- Four of these hold a deck plate above a ledge in a robot's base. Tower, push handle and head stand on the deck.
- Below: the ledge's top face, with an M8 stud standing 18 mm out of it.
- Above: the deck's underside, 242.6 mm higher. An M8 countersunk screw comes down through it and reaches 15.5 mm further.
- Load on each: up to 200 N along its length, and 30 N sideways at the top when someone pushes the robot up a ramp.
- It must be possible to hold the post while the joints are tightened.
- 60 a year, dry and out of sight.

Here bar stock is already the part. Hexagon aluminium bar of 19 mm across flats is sawn a little long, faced in the lathe to 242.6 mm and tapped M8 at both ends. The saw alone won't do: an end 0.1 mm out of square across the flats leans the post by 1.3 mm at its top. The flats take an ordinary 19 mm spanner, so no extra milling is needed to hold it.

Strength is no issue. 30 N at the end of 243 mm is 7.3 N m. Over the bar's 710 mm³ that makes about 10 MPa. The size comes from the thread, which keeps 5.5 mm of metal round it at the flats, and from broad end faces that stand square on the plates.

Both threads are 21 mm deep, so neither the stud's 18 mm nor the screw's 15.5 mm can bottom before the joint is tight. The two ends are alike, so the post can't go in upside down.

CAD program (CadQuery, mm):

```python
"""Upper post."""

import math

import cadquery as cq

PITCH = {2.5: 0.45, 3: 0.5, 4: 0.7, 5: 0.8, 6: 1, 8: 1.25, 10: 1.5}
POST_AF = 19
LEDGE_TOP = 266
HOOD_T = 1.9
DECK_TOP = 520
DECK_T = 9.53
DECK_Z = DECK_TOP - HOOD_T


def tap(size, depth):
    """A blind tapped hole, rising from the origin, with its core drilled two pitches deeper."""
    core = size - PITCH[size]
    drill = cq.Workplane("XY").circle(core / 2).extrude(depth + 2 * PITCH[size])
    return cq.Workplane("XY").circle(size / 2).extrude(depth).union(drill)


length = DECK_Z - DECK_T - LEDGE_TOP

post = cq.Workplane("XY").polygon(6, POST_AF / math.cos(math.pi / 6)).extrude(length)
post = post.cut(tap(8, 21))
post = post.cut(tap(8, 21).mirror("XY").translate((0, 0, length)))

result = post
```
